A ring transformer has an earthed copper foil screen under its primary winding; design the insulation that separates them. Over the screen the ring measures 324.5 mm outside, 140.8 mm in the eye and 81.5 mm in height. The primary, enamelled wire at 230 V, lies directly on your part and builds 4.75 mm on rim and faces.

Leads from deeper layers come out through the rim. Angles are from the ring's reference axis, heights from its middle. At 30° there are two secondary leads in 8.4 mm sleeves, 5 mm above and below the middle; at 42°, two earth leads in 4.5 mm sleeves, 3.5 mm above and below. The primary's turns part round both pairs. Solid insulation must fill the gaps, at least 8 mm from sleeve to copper.

Expect 4 kV impulses between primary and earth, and up to 127 °C. Each of our 2000 transformers a year takes one.

Every tenth of a millimetre here makes the ring thicker, so the barrier is only 0.5 mm. An impulse then puts 4 / 0.5 = 8 kV/mm on it, well within what polyester film bears. I use polyester tape for 130 °C, half lapped round the ring, so that each joint is covered by the next turn.

The leads are the weak places, because a straight hole through thin tape would leave the primary's wire beside a foreign circuit. So two pads of aramid paper stand on the tape, level with the primary's copper. The one at 30° is 24.4 mm wide, the one at 42° 20.5 mm: a sleeve plus 8 mm on each side.

Both pads taper to 4 mm, down the rim and across the upper face toward the eye, so the turns meet again where space is scarce. Between the pads about 12 mm of rim stays free for turns. Four holes fit the sleeves, two of 8.4 mm and two of 4.5 mm.

The part in CadQuery (millimetres):

```python
"""Outer barrier."""

import cadquery as cq

CORE_OD = 310
CORE_ID = 160
CORE_H = 67
WINDING_BUILD = (7.1, 4.75, 4.75)  # three layers of the enamelled wire in the eye, two on the rim and on each face
LAYERS = {  # build in the eye, on the rim and on each face, from the core outward
    "core wrap": (1.5, 1.5, 1.5),
    "secondary": WINDING_BUILD,
    "inner barrier": (0.5, 0.5, 0.5),
    "screen": (0.5, 0.5, 0.5),
    "outer barrier": (0.5, 0.5, 0.5),
    "primary": WINDING_BUILD,  # outermost, where it keeps 0.64 mH and 0.16 ohms against a surge when the core saturates
    "outer wrap": (0.5, 0.5, 0.5),
}
PAIR = (-3.5, 3.5)  # two leads side by side
END_PAIR = (5, -5)  # a winding's two ends
SPLICE_SLEEVE = (8.4, 7, 40)  # outside, bore and length; it covers the end, the splice and 11 of the lead's insulation
SLEEVE = (4.5, 3.5, 20)  # on the leads of core and screen
LEAD_EXITS = {  # angle and heights on the rim, and the sleeve
    "core": (42, PAIR[:1], SLEEVE), "primary": (-30, END_PAIR, SPLICE_SLEEVE), "screen": (42, PAIR[1:], SLEEVE), "secondary": (30, END_PAIR, SPLICE_SLEEVE),
}
MARGIN = 8  # of solid insulation between a sleeve and the copper of another circuit
PARTINGS = {"secondary": ["core"], "screen": ["secondary"], "primary": ["secondary", "screen"]}  # the leads that a layer's turns keep that far from; core and screen share a parting
PARTING_R = CORE_ID / 2 + 10  # where the parted turns meet again on the face
PARTING_TIP = 2  # half the gap that is left where they meet
RING_R = CORE_OD / 2 + sum(build[1] for build in LAYERS.values())
RING_HALF = CORE_H / 2 + sum(build[2] for build in LAYERS.values())


def ring(count):
    """The core with its first count layers, as one solid ring."""
    eye, rim, face = (sum(build[k] for build in list(LAYERS.values())[:count]) for k in range(3))
    inner, outer = CORE_ID / 2 - eye, CORE_OD / 2 + rim
    section = (
        cq.Sketch()
        .push([((inner + outer) / 2, 0)])
        .rect(outer - inner, CORE_H + 2 * face)
        .reset()
        .vertices()
        .fillet(rim)  # the build is the same on the rim and on the faces
    )
    return cq.Workplane("XZ").placeSketch(section).revolve(360, (0, 0, 0), (0, 1, 0))


def parting(sleeve):
    """The gap that turns leave round a foreign lead on the rim, at +x. They meet again at the rim's lower edge, and toward the eye on the upper face"""
    side = sleeve[0] / 2 + MARGIN
    half = [(RING_R + 1, side), (CORE_OD / 2 - 1, side), (PARTING_R, PARTING_TIP)]
    plan = (
        cq.Workplane("XY")
        .polyline(half + [(r, -y) for r, y in half[::-1]])
        .close()
        .extrude(RING_HALF, both=True)
    )
    half = [(PARTING_TIP, PARTING_TIP - CORE_H / 2), (side, -MARGIN), (side, RING_HALF)]
    front = (
        cq.Workplane("YZ")
        .polyline(half + [(-y, z) for y, z in half[::-1]])
        .close()
        .extrude(RING_R + 1)
    )
    return plan.intersect(front)


def partings(name):
    """All the gaps in one copper layer."""
    gaps = cq.Workplane("XY")
    for angle, _, sleeve in (LEAD_EXITS[lead] for lead in PARTINGS[name]):
        gap = parting(sleeve).rotate((0, 0, 0), (0, 0, 1), angle)
        gaps = gaps.union(gap) if gaps.solids().size() else gap
    return gaps


name = "outer barrier"

names = list(LAYERS)
index = names.index(name)

# Patches of aramid paper fill the wedges between the turns of the next layer
margin_pads = ring(index + 2).intersect(partings(names[index + 1]))
layer = ring(index + 1).union(margin_pads).cut(ring(index))

for angle, heights, sleeve in (LEAD_EXITS[inner] for inner in ["core", *names[:index]] if inner in LEAD_EXITS):
    leads = (
        cq.Workplane("YZ", origin=(CORE_OD / 2 - 1, 0, 0))
        .pushPoints([(0, z) for z in heights])
        .circle(sleeve[0] / 2)
        .extrude(RING_R - CORE_OD / 2 + 2)
        .rotate((0, 0, 0), (0, 0, 1), angle)
    )
    layer = layer.cut(leads)

result = layer
```
